- This shaft tilts a robot's hand and carries it.
- Datum: middle of the shaft, y along it.
- Two ball bearings, 20 mm bore, at y 26 to 38 and −26 to −38.
- Bevel wheel: 22 mm bore, between y −25 and 0, keyed 6 x 6 mm and pressed on. 1 mm of shims lies at each of its ends; they set the gear mesh.
- Two cheeks of the hand: 20 mm bore, at y 41 to 58 and −41 to −58, each clamped on and clocked by a 6 x 6 mm key. A 3 mm spacer lies between cheek and bearing.
- A washer at each end presses on its cheek at y ±56.5, under an M6 screw.
- Both cheeks and the wheel must share one angle.
- Loads: 40 N m, 75 at peak; up to 4.5 kN on a bearing.
- 60 a year.

Everything slides on from the ends, so the diameters step up toward the middle: 20 mm for bearings and cheeks, 22.03 mm for the wheel's press seat, and a 25 mm collar from y 1 to 26. The wheel passes over the journal without touching it. It ends up held between the shimmed collar and the bearing, which fixes it lengthwise.

The weakest section in torsion is a cheek's keyway, 3.5 mm deep, with the M6 hole inside it. If one cheek took all the peak torque, a 16.5 mm circle with a 6 mm bore would see 16 x 75,000 x 16.5/(π x (16.5⁴ − 6⁴)) = 87 MPa in shear. That suits 42CrMo4.

The shaft is 112 mm long and so ends at y ±56, 0.5 mm short of the washers. The M6 screws then press the cheeks against spacers and bearings, and not the washers against the shaft.

It is turned and tapped from each end. All three keyways are milled in one set-up, so wheel and cheeks share one angle. The seat and journals are ground afterwards. Ground right up to the collar at y 1, the seat would keep a radius in the corner, and the shim that fits closely there would ride up on it. So a relief groove at y 0 to 1, 1 mm wide and 0.3 mm deep, lies under the shim and takes nothing from the wheel's seat. Its own corners have a radius of 0.2 mm, which stays below the shim. The groove leaves 21.43 mm of solid shaft, where all the peak torque makes 16 x 75,000/(π x 21.43³) = 39 MPa, so the cheek's keyway is still the weakest section. The corner at y 26 needs no groove, as the bearing's 0.6 mm chamfer clears the radius there.

The part in CadQuery (millimetres):

```python
"""Tilt shaft."""

import math
import cadquery as cq


def tan(degrees):
    return math.tan(math.radians(degrees))


PITCH = {3: 0.5, 4: 0.7, 5: 0.8, 6: 1, 8: 1.25, 10: 1.5, 12: 1.75}
TAP_DRILL = {3: 2.5, 4: 3.3, 5: 4.2, 6: 5, 8: 6.8, 10: 8.5, 12: 10.2}
LEAD = 0.5  # lead-in of seats and spigots
PRESS = 0.03
TILT_KEY = (6, 6, 22, 3.5)
CHEEK_KEY = (6, 6, 14, 3.5)
SHIM_T = 1
CHAMBER_HALF = 26
TILT_END, WHEEL_BORE, WHEEL_BACK, TILT_KEY_Y, CHEEK_KEY_Y = 56, 22, CHAMBER_HALF - SHIM_T, -12, 48
WHEEL_SEAT = WHEEL_BORE + PRESS  # drawn with the mean interference of s6 in the wheel's H7; s6 itself is 22.035 to 22.048
RELIEF, RELIEF_ROOT = 0.3, 0.2  # grinding relief under the wheel's shim: depth, and radius of its corners


def tapped(end, size, grip):
    """A blind thread in the +Y end for a screw that enters by grip."""
    thread = math.ceil(grip + 1.5 * PITCH[size])
    core = thread + math.ceil(1.7 * PITCH[size])
    drill = TAP_DRILL[size] / 2
    return (
        cq.Workplane("XY")
        .polyline([
            (0, end),
            (size / 2, end),
            (size / 2, end - thread),
            (drill, end - thread),
            (drill, end - core),
            (0, end - core - drill / tan(70)),
        ])
        .close()
        .revolve(360, (0, 0, 0), (0, 1, 0))
    )


def key_seat(radius, y, key):
    """A closed keyway under the shaft's crown; its length runs along y."""
    return cq.Workplane("XY", origin=(0, y, radius)).slot2D(key[2], key[0], 90).extrude(-key[3])


seat = WHEEL_SEAT / 2
root = seat - RELIEF

shaft = (
    cq.Workplane("XY")
    .moveTo(0, -TILT_END)
    .lineTo(10 - LEAD, -TILT_END)
    .lineTo(10, LEAD - TILT_END)
    .lineTo(10, 0.5 - WHEEL_BACK)
    .lineTo(seat - LEAD, 0.5 - WHEEL_BACK)
    .lineTo(seat, 0.5 - WHEEL_BACK + LEAD)
    .lineTo(seat, 0)
    .lineTo(root + RELIEF_ROOT, 0)
    .tangentArcPoint((root, RELIEF_ROOT), relative=False)
    .lineTo(root, SHIM_T - RELIEF_ROOT)
    .tangentArcPoint((root + RELIEF_ROOT, SHIM_T), relative=False)
    .lineTo(12.5, SHIM_T)
    .lineTo(12.5, CHAMBER_HALF)
    .lineTo(10, CHAMBER_HALF)
    .lineTo(10, TILT_END - LEAD)
    .lineTo(10 - LEAD, TILT_END)
    .lineTo(0, TILT_END)
    .close()
    .revolve(360, (0, 0, 0), (0, 1, 0))
)

shaft = shaft.cut(key_seat(seat, TILT_KEY_Y, TILT_KEY))
for y in (CHEEK_KEY_Y, -CHEEK_KEY_Y):
    shaft = shaft.cut(key_seat(10, y, CHEEK_KEY))

thread = tapped(TILT_END, 6, 12)
result = shaft.cut(thread).cut(thread.mirror("XZ"))
```
